This housing carries one driven front wheel of a robotic mower on the wall of its sealed plastic tub, and must keep hose water out there. With z outward on the wheel's axis from the end face of a 66.6 mm collar, which stands 13 mm out of the wall, a gearmotor meets it from inside at z = 0 (52 mm flange, 21.9 mm pilot, four M3 threads on a 44 mm circle at 45°), the tub offers a 58.3 mm bore and four bosses for 4.2 mm screws at x ±31, y ±26, and outside it holds two 6001 bearings (12 × 28 × 8) at z = 4 to 12 and 19 to 27, a circlip and a 12 × 28 × 7 shaft seal, all short of the wheel's hub at z = 38. A kerb drop puts 410 N on the wheel at z = 49, the motor peaks at 9 N m, and 60,000 housings are needed a year.

The bearings stand only 15 mm apart between centres, so 410 N at z = 49 loads the outer one with 410 × 41 / 15 = 1,120 N. Under that, a plastic seat would creep and loosen. Die-cast aluminium holds a press fit, and suits 60,000 a year.

Both bearings, the circlip and the seal share one bore of 27.98 mm, cast undersize and bored in one pass, so the seats line up. The nose around it ends at z = 36.5, 1.5 mm short of the hub, and keeps 2.3 mm of wall outside the circlip's groove. Four tapered ribs carry its bending into a 74 × 67 × 4 mm plate.

A 3 mm spigot centres the plate in the tub. An O-ring groove surrounds it on the mounting face. The four motor screws pass through inside that ring and would leak, so each hole has a recess for a small O-ring of its own. That seals the joint round the screw but not its thread, which runs right through the motor's 6 mm flange into the tub, so these screws must have a sealing patch on the thread.

The part in FreeCAD (millimetres):

```python
"""Drive housing. Carries a gearmotor on one side and the wheel's two bearings on the other."""

import math
import FreeCAD as App
import Part
from FreeCAD import Vector


def lean(degrees):
    return math.tan(math.radians(degrees))


def both(points):
    """Points (x, y, ...) and their mirror images across the middle plane."""
    return [(p[0], side * p[1], *p[2:]) for p in points for side in (1, -1)]


def round_about(radius, count, start=0):
    return [(radius * math.cos(a), radius * math.sin(a)) for a in (math.radians(start + 360 * k / count) for k in range(count))]


DRIVE_BOLTS = both([(31, 26), (-31, 26)])
DRIVE_COLLAR = 58
DRIVE_PLATE, DRIVE_NOSE, DRIVE_PILOT, GEARBOX_SCREWS = 4, 36.5, 22, round_about(22, 4, 45)
WHEEL_BEARING, WHEEL_BEARING_Z = (12, 28, 8), (4, 19)  # 6001
SEAT_TIGHT = 0.02


def peg(at, z0, z1, d, draft):
    """A boss or core pin along z that is d across at z1 and widens toward its root at z0."""
    root = d + 2 * abs(z1 - z0) * lean(draft)
    return Part.makeCone(root / 2, d / 2, abs(z1 - z0), Vector(at[0], at[1], z0), Vector(0, 0, math.copysign(1, z1 - z0)))


def rim(x0, x1, y0, y1, r, z, grow=0):
    """A rectangle with round corners at height z, grown all round."""
    x0, x1, y0, y1, r = x0 - grow, x1 + grow, y0 - grow, y1 + grow, r + grow
    corners = [(x1 - r, y0 + r, -90), (x1 - r, y1 - r, 0), (x0 + r, y1 - r, 90), (x0 + r, y0 + r, 180)]
    arcs = []
    for x, y, start in corners:
        angles = [math.radians(start + turn) for turn in (0, 45, 90)]
        arcs.append([Vector(x + r * math.cos(a), y + r * math.sin(a), z) for a in angles])
    edges = []
    for arc, following in zip(arcs, arcs[1:] + arcs[:1]):
        edges.append(Part.Arc(*arc).toShape())
        edges.append(Part.LineSegment(arc[2], following[0]).toShape())
    return Part.Wire(edges)


def pad(x0, x1, y0, y1, z0, z1, r, draft=1.0):
    """A block that has this outline at z0 and narrows toward z1 by its draft."""
    return stack(rim(x0, x1, y0, y1, r, z0), rim(x0, x1, y0, y1, r, z1, -abs(z1 - z0) * lean(draft)))


def polygon(points):
    corners = [Vector(*p) for p in points]
    return Part.makePolygon(corners + corners[:1])


def stack(*outlines):
    return Part.makeLoft(list(outlines), True, True)


def turned(profile):
    """A profile (radius, z) turned about z."""
    return Part.Face(polygon([(r, 0, z) for r, z in profile])).revolve(Vector(0, 0, 0), Vector(0, 0, 1), 360)


def bearing_bore(z0, z1, d, groove_z, groove_w, groove_d, mouth):
    """A bearing seat from z0 to its mouth z1, with a lead-in and a circlip's groove."""
    r, way = d / 2, math.copysign(1, z1 - z0)
    g0, g1 = groove_z, groove_z + way * groove_w
    return turned([(0, z0), (r, z0), (r, g0), (groove_d / 2, g0), (groove_d / 2, g1), (r, g1), (r, z1 - way * mouth), (r + mouth, z1), (0, z1)])


DRIVE_GROOVE = (WHEEL_BEARING_Z[1] + WHEEL_BEARING[2], 1.3, 29.4)


def ring_groove(r):
    """Cast groove in the face z = 0 for a 2 mm O-ring."""
    return turned([(r - 1.45, -0.1), (r + 1.45, -0.1), (r + 1.3, 1.5), (r - 1.3, 1.5)])


def roots(part, z):
    """The edges along which bosses and ribs rise from the flat face at this height."""
    return [e for e in part.Edges
            if all(abs(v.Z - z) < 0.01 for v in e.Vertexes)
            and math.hypot(e.CenterOfMass.x, e.CenterOfMass.y) < 32]


machined = True

seat, bore = WHEEL_BEARING_Z[0], WHEEL_BEARING[1]

housing = pad(-37, 37, -33.5, 33.5, 0, DRIVE_PLATE, 7, 2)
nose = peg((0, 0), DRIVE_PLATE - 1, DRIVE_NOSE, bore + 5.6, 1.7)
collar = turned([(26.4, 1), (26.6, -3), (DRIVE_COLLAR / 2 - 0.25, -3), (DRIVE_COLLAR / 2 - 0.1, 1)])
housing = housing.fuse([nose, collar]).removeSplitter()

rib = stack(
    polygon([(15, -1.5, DRIVE_PLATE - 1), (32, -1.5, DRIVE_PLATE - 1), (32, 1.5, DRIVE_PLATE - 1), (15, 1.5, DRIVE_PLATE - 1)]),
    polygon([(15, -1, 24), (17.8, -1, 24), (17.8, 1, 24), (15, 1, 24)]),
)
ribs = [rib.rotated(Vector(0, 0, 0), Vector(0, 0, 1), 90 * k) for k in range(4)]
housing = housing.fuse(ribs).removeSplitter()
housing = housing.makeFillet(1, roots(housing, DRIVE_PLATE))

housing = housing.cut([
    ring_groove(31),
    *(peg(at, DRIVE_PLATE + 0.1, -0.1, 4.6, 2) for at in DRIVE_BOLTS),
    *(peg(at, DRIVE_PLATE + 0.1, -0.1, 3.4, 2) for at in GEARBOX_SCREWS),
])
housing = housing.cut([peg(at, -0.1, 0.75, 7.05, 3) for at in GEARBOX_SCREWS])  # an O-ring 5 x 1 seals the joint round each screw
if machined:
    housing = housing.cut(bearing_bore(seat, DRIVE_NOSE, bore - SEAT_TIGHT, *DRIVE_GROOVE, 0.5))
    housing = housing.cut(Part.makeCylinder(DRIVE_PILOT / 2, 6, Vector(0, 0, -1)))
else:
    housing = housing.cut(peg((0, 0), DRIVE_NOSE, seat + 0.5, bore - 2.6, 1.7))
    housing = housing.cut(peg((0, 0), seat + 1, -1, 20.8, 2))

result = housing
Part.show(result)
```
